This part stands between a crop-spraying aircraft's leg and the ground.

1. The leg is a 30 mm aluminium tube with a 2.5 mm wall. Datum: the centre of its cut end.
2. Level ground lies 34 mm below the datum.
3. The leg leans 24° from vertical on the diagonal, so its axis makes 73.3° with the aircraft's level fore-and-aft line.
4. A 4.3 mm cross hole for an M4 × 45 screw sits 34 mm up the tube, square to the plane of the leg and that line.
5. A hard landing puts 610 N on it. It should soften the blow, grip wet metal and concrete, and not dig into soft soil.
6. It must stay on when the aircraft is lifted out of mud, and the owner must be able to replace it.
7. Sun, farm chemicals, daily washing.
8. Yearly need: 24,000.

Grip, cushioning and weather resistance point to EPDM, moulded in one piece. The part is a level bar with a sleeve rising from it at the leg's angle.

The bar is 116 mm long, to spread the load on soil, and 38 mm in diameter. It is round because the leg also leans sideways: a round bar meets the ground at any such lean, where a flat sole would stand on its edge. Its ends are rounded so that they do not catch.

The sleeve's bore is 29.4 mm for the 30 mm tube, so it grips by itself, and the cross screw keeps it on in mud. The sleeve's wall is about 3.5 mm, and it reaches 48 mm up the tube, past the screw. The tube's end sits on rubber 16 mm above the bar's axis.

Four pockets from below core the bar. They save rubber and shorten the cure of what would be a 38 mm lump. At least 4 mm stays under the tube's end.

The model, in CadQuery:

```python
"""Foot. The origin is on the bar's axis, 16 mm down the leg from the centre of the tube's cut end; z points up the leg."""

import math
import cadquery as cq

MOULD_DRAFT = 1
PIN_DRAFT = 0.6


def sin(degrees):
    return math.sin(math.radians(degrees))


def tan(degrees):
    return math.tan(math.radians(degrees))


SPLAY = 24
LEG_D = 30
FOOT_D = 38
FOOT_LENGTH = 116
FOOT_SEAT = 16
LEG_RAKE = math.degrees(math.asin(sin(SPLAY) * sin(45)))  # of the level bar against the leg's square
FOOT_SCREW = 50


def foot_moulding():
    r, half = FOOT_D / 2, FOOT_LENGTH / 2
    rounding = r - 4
    bar = (
        cq.Workplane("XZ")
        .moveTo(-half, 0)
        .lineTo(half, 0)
        .lineTo(half, r - rounding)
        .tangentArcPoint((half - rounding, r), relative=False)
        .lineTo(-half + rounding, r)
        .tangentArcPoint((-half, r - rounding), relative=False)
        .close()
        .revolve(360, (0, 0, 0), (1, 0, 0))
        .rotate((0, 0, 0), (0, 1, 0), -LEG_RAKE)
    )
    socket = cq.Workplane("XY").circle((FOOT_D - 0.6) / 2).extrude(FOOT_SCREW + 14, taper=PIN_DRAFT)
    bore = cq.Workplane("XY", origin=(0, 0, FOOT_SEAT)).circle((LEG_D - 0.6) / 2).extrude(FOOT_SCREW)
    foot = bar.union(socket).cut(bore)

    core = cq.Sketch().rect(17, 16).vertices().fillet(4)
    for x in (-36, -12, 12, 36):  # cored from below
        foot = foot.cut(
            cq.Workplane("XY", origin=(x, 0, x * tan(LEG_RAKE) - 30))
            .placeSketch(core)
            .extrude(38, taper=MOULD_DRAFT)
        )
    return foot


def foot_holes():
    return cq.Workplane("XZ", origin=(0, 0, FOOT_SCREW)).circle(4.3 / 2).extrude(FOOT_D / 2 + 1, both=True)


result = foot_moulding().cut(foot_holes())
```
